Large outdoor doors on a substation, each a 2 mm steel tray 1055 mm wide and 2167 mm high, flex in the wind and need two level stiffeners across the back. An open door must bear a 250 N gust at its free edge, so each stiffener is to take 125 N there, with the hinges at the other edge. Between the foam seals on the door's edges 1033 mm is free; two of the four doors have no seal at their free edge but an upright steel strip a little further in, which leaves 1022 mm. A lock bar slides past 40.5 mm behind the sheet. On some of them an earthing stud with an 18 mm collar is welded to the rear face, 459 mm from the door's middle. Four doors a house and 300 houses make 2400 a year.

Depth is what stiffens a door, and there is 40.5 mm of it before the lock bar. I fold a hat section 25.5 mm deep from 1.5 mm DC01, which leaves 15 mm for the bar to pass. A flat strip of the same 90 mm width would have a second moment of area of 25 mm⁴; the hat has about 21,800.

Taken alone, without help from the door's sheet, it sees 125 N x 1025 mm = 128 N·m at its hinge end. On a section modulus of about 1,570 mm³ that is 82 MPa, which this soft steel bears.

The two flanges lie flat on the sheet and give room for welds along both edges. The crown is 53 mm wide, so the stud's collar sits on flat metal.

At 995 mm long it stops 19 mm short of the seal on each side, and 8 mm short of the steel strip where a door has one. The ends stay open, but powder reaches only a few centimetres in. Once the door is coated, the hollow is therefore sprayed with cavity wax, through a flexible lance from the hinge end. Laser cutting and a press brake suit 2400 a year of so plain a shape.

The model, in build123d:

```python
"""Wide stiffener."""

from build123d import *

THIN = 1.5
WIDE_OPENING = 1060
SEAM = 4
JAMB_GAP = 3
LEAF_MARGIN = 20
STIFFENER_H = 24
WAY = {"X": Vector(1, 0, 0), "Y": Vector(0, 1, 0), "Z": Vector(0, 0, 1)}


def across(axis, at):
    return {"X": Plane.YZ.offset(at), "Y": Plane.XZ.offset(-at), "Z": Plane.XY.offset(at)}[axis]


def pad(sketch, axis, start, end, mode=Mode.ADD):
    """Extrudes a sketch along an axis."""
    extrude(across(axis, min(start, end)) * sketch, amount=abs(end - start), dir=WAY[axis], mode=mode)


def wide(size, middle=0):
    return middle - size / 2, middle + size / 2


def outline(corners):
    """A polygon; a third number rounds that corner."""
    if sum(a[0] * b[1] - a[1] * b[0] for a, b in zip(corners, corners[1:] + corners[:1])) < 0:
        corners = corners[::-1]
    with BuildSketch() as sketch:
        Polygon(*(c[:2] for c in corners), align=None)
        for u, v, r in (c for c in corners if len(c) == 3):
            fillet(sketch.vertices().sort_by_distance((u, v, 0))[0], r)
    return sketch.sketch


def folded(line, t, r=None):
    """The section of a bent sheet: line runs along one face, the metal lies to its left, r is the inside radius."""
    r = r or t
    ways = [(Vector(b) - Vector(a)).normalized() for a, b in zip(line, line[1:])]
    face, back = [], []
    for point, a, b in zip(line, ways[:1] + ways, ways + ways[-1:]):
        other = Vector(point) + Vector(-a.Y - b.Y, a.X + b.X) * (t / (1 + a.dot(b)))
        turn = a.cross(b).Z
        radii = ((), ()) if abs(turn) < 1e-6 else ((r + t,), (r,)) if turn > 0 else ((r,), (r + t,))
        face.append((*point, *radii[0]))
        back.append((other.X, other.Y, *radii[1]))
    return outline(face + back[::-1])


def leaf_width(opening):
    return opening - JAMB_GAP - SEAM / 2


opening = WIDE_OPENING

with BuildPart() as hat:
    pad(folded([(0, 45), (0, 25), (STIFFENER_H, 25), (STIFFENER_H, -25), (0, -25), (0, -45)], THIN), "X", *wide(leaf_width(opening) - 3 * LEAF_MARGIN))

result = hat.part
```
